Between a cable tray and the rail above or below it, a firestop collar needs a soft filler that stops draughts and, above the tray, keeps a loose foam block from sliding out along it. Take y from the collar's front, with the wall at 81.5 mm, and z from mid-height, up or down: the tray's underside is at z=76, the block's top at z=73.5 between the tray's sides, the rail's returned edges have their inner faces at z=80.5 and their tips at y=7 and y=74.5, and behind them a flat lining lies at z=86. Two 3 mm studs stand out of the lining at y=40.75, 46 and 160.5 mm from the collar's end, with their tips at z=83.5 and z=81.5 and 22 mm washers on the lining. The opening in the wall is up to 180 mm high. Along the rail the space runs from 26.5 mm to 273.5 mm from the collar's end. It sees dry air up to 54 °C and must char in a fire, not melt away; 4,000 a year.

The returned edges offer a ready stop, so the pad gets a stepped section. A base 80.5 mm wide and 8 mm thick faces the tray, and a key 67.5 mm wide stands 5.5 mm between the tips. The upper pad is glued to the block, so a push on the block either way along y brings the key against a return. Its edges have 3 mm chamfers to lead it in.

Free, the pad reaches z=72.5. Below, the tray squeezes it by 3.5 mm: from 13.5 to 10 mm at the key, and from 8 to 4.5 mm over the returns. Above, the block squeezes it by only 1 mm, to 12.5 and 7 mm. The foam needs no holes for the studs: it yields round their tips, which leave at least 5.5 mm of it.

The base also stands 2 mm past the wall plane, but it presses on the wall only where the opening is under 161 mm high. In a taller one it stands free, and any gap behind the rail's steel lip must be closed with firestop sealant.

The material is graphite-filled polyurethane foam, soft at about 3 kPa and charring in a fire. Because the section is constant, it is contour-cut as a long profile and sawn into 247 mm lengths.

The part in build123d (millimetres):

```python
"""Long pad. Its back stands between the rail's returns. The upper one is bonded to the block, and keys it to the steel both ways.

x=0 is 26.5 from the collar's end, y=0 the collar's front, and z=0 the pad's free face, 72.5 from mid-height; z runs towards the rail."""

from build123d import *

WIDTH, HEIGHT, DEPTH = 413, 203, 81.5
T = 1.5
PLAY = 0.5
TOP = HEIGHT / 2
RAIL_END = 273.5
RAIL_LIP = 21
RETURN = 7  # from the collar's front, and from the wall, to the tips of the rail's returned edges
LIP_Z = TOP - RAIL_LIP
CHANNEL_Z = TOP - T - PLAY
LINING_T = 6
THROAT = DEPTH - 2 * RETURN
CHANNEL_FACE = CHANNEL_Z - T - LINING_T
RAIL_FACE = CHANNEL_FACE - LINING_T
TRAY_W, TRAY_H = 356, 152
SQUEEZE, TRAY_SQUEEZE = 1, 3.5  # of the pads, by the block alone and by the tray's height
PAD_Z = TRAY_H / 2 - TRAY_SQUEEZE
KEY_LEAD = 3  # leads the long pad's back in between the returns
BLOCK_W = TRAY_W + 4 * SQUEEZE
FOAM_FRONT, FOAM_BACK = 2 * T, DEPTH + 2 * SQUEEZE
BLOCK_X = (WIDTH - BLOCK_W) / 2

with BuildPart() as part:
    with BuildSketch(Plane.YZ):
        with Locations((FOAM_FRONT, 0)):
            Rectangle(FOAM_BACK - FOAM_FRONT, LIP_Z - PAD_Z, align=Align.MIN)
        with Locations((RETURN, 0)):
            Rectangle(THROAT, RAIL_FACE - PAD_Z, align=Align.MIN)
    extrude(amount=RAIL_END - BLOCK_X)
    chamfer(part.edges().filter_by(Axis.X).group_by(Axis.Z)[-1], KEY_LEAD)

result = part.part
```
